One half of a through piston rod for a pneumatic slide. Datum: the end that sits in the end plate.

- Plate: seat 10.05 mm across and 2 mm deep; an M6 screw enters the rod by 10.8 mm.
- Bush and seal for a 10 mm rod. The housing never comes nearer than 7 mm to the plate.
- From 67 to 86 mm the rod carries a magnet holder and a piston, both bored 7 H7, with an O-ring 7 x 1 inside. They must be clamped without play.
- The other rod half follows at 86 mm: pilot bore 7 H7, 6.5 mm deep, then M6 thread to 17.5 mm deep.
- Loads: 236 N of thrust, about 650 N on impact, 20 N sideways at the plate.
- Both end joints are tightened with a spanner on the rod.
- 4,000 a year.

The rod slides through a seal, which rust would soon wear, so it is stainless 304. Spigot, shoulder and thread are turned in one chucking, the flats milled, and the outside ground centreless to 9.97 mm, which gives 0.03 mm of play in the bush.

At 67 mm a shoulder bears on the magnet holder. The 6.98 mm spigot passes both pieces and runs 5 mm into the other half's pilot, which lines up the two halves. An M6 stud behind a 4.7 mm relief pulls them together. At 3 N m that gives about 3 / (0.2 x 0.006) = 2,500 N, well above the 650 N impact.

Flats 9 mm across reach 4.5 mm beyond the plate, so they stay outside the housing. They end in 30° ramps, and the tip has a 20° lead, for fitting through bush and seal. The seal goes on over a fitting sleeve that covers the flats, as their long edges could nick its lip. The plate end is tapped M6, 13 mm deep.

The model, in CadQuery:

```python
"""Rod. Its spigot carries holder and piston, and screws into the tail rod, which is the other half."""

import math
import cadquery as cq

STROKE = 25
ROD_D = 10
PITCH = {4: 0.7, 5: 0.8, 6: 1}  # ISO metric coarse
DRILL_POINT = 140
MOUTH = 0.25  # chamfer of tapped holes, seats and pockets
LEAD_ANGLE = 30  # lead-in for seals and press fits
BODY_L = 103
PLATE_GAP = 10.5  # from end plate to housing at the end of the stroke, alike at both ends
ROD_SEAT_DEPTH = 2
SCREW_M = 6
PISTON_L = 12
HOLDER_L = 7
STACK_L = PISTON_L + HOLDER_L
ROD_PLAY = 0.03  # in the bushes
ROD_L = BODY_L + 2 * PLATE_GAP + STROKE + 2 * ROD_SEAT_DEPTH  # over both
HALF_L = (ROD_L - STACK_L) / 2
ROD_LEAD, ROD_LEAD_ANGLE = 1, 20  # leads the rod into bush and seal
FLAT_AF, FLAT_L = 9, 4.5  # each flat ends in a ramp for the seal's lip
ROD_THREAD, ROD_DRILL = 13, 16
SPIGOT_D, SPIGOT_PLAY = 7, 0.02  # in bores H7 of holder, piston and tail rod
PILOT_L = 5
SPIGOT_LEAD = 1  # leads it into the O-ring and the bores
STUD_M, STUD_L, NECK_D, NECK_L = 6, 8, 4.7, 2  # thread and its relief
CENTRE_D = 2  # centre hole in the stud
SPIGOT_END = HALF_L + STACK_L + PILOT_L + SPIGOT_LEAD
STUD_END = SPIGOT_END + NECK_L + STUD_L


def core(m):
    """Tap drill of a metric thread."""
    return m - PITCH[m]


def point(d):
    """Height of a drill's point."""
    return d / 2 / math.tan(math.radians(DRILL_POINT / 2))


def lead(radial, angle=LEAD_ANGLE):
    """Length of a lead-in."""
    return radial / math.tan(math.radians(angle))


def turned(*profile):
    """A round solid about Z, from (radius, z) pairs."""
    return cq.Workplane("XZ").polyline(profile).close().revolve(360, (0, 0, 0), (0, 1, 0))


def tapped_hole(m, thread, drill):
    """The room of a hole that goes up from z = 0."""
    return turned(
        (0, 0), (m / 2 + MOUTH, 0), (m / 2, MOUTH), (m / 2, thread),
        (core(m) / 2, thread), (core(m) / 2, drill), (0, drill + point(core(m))),
    )


def rod_half():
    """What rod and tail rod share. The end that sits in the end plate lies at z = 0."""
    r, flat, flat_end = (ROD_D - ROD_PLAY) / 2, FLAT_AF / 2, ROD_SEAT_DEPTH + FLAT_L
    tip = r - ROD_LEAD * math.tan(math.radians(ROD_LEAD_ANGLE))
    body = turned((0, 0), (tip, 0), (r, ROD_LEAD), (r, HALF_L - MOUTH), (r - MOUTH, HALF_L), (0, HALF_L))
    # spanner flats and their ramps
    flat_room = (
        cq.Workplane("YZ")
        .polyline([(flat, 0), (ROD_D, 0), (ROD_D, flat_end + lead(ROD_D - flat)), (flat, flat_end)])
        .close()
        .extrude(ROD_D, both=True)
    )
    return (
        body.cut(tapped_hole(SCREW_M, ROD_THREAD, ROD_DRILL))
        .cut(flat_room)
        .cut(flat_room.mirror("XZ"))
    )


r, stud, neck = (SPIGOT_D - SPIGOT_PLAY) / 2, STUD_M / 2, NECK_D / 2
spigot = turned(
    (0, HALF_L), (r, HALF_L), (r, SPIGOT_END - SPIGOT_LEAD), (stud, SPIGOT_END), (neck, SPIGOT_END), (neck, STUD_END - STUD_L),
    (stud, STUD_END - STUD_L), (stud, STUD_END - (stud - neck)), (neck, STUD_END), (CENTRE_D / 2, STUD_END), (0, STUD_END - lead(CENTRE_D / 2)),
)

result = rod_half().union(spigot)
```
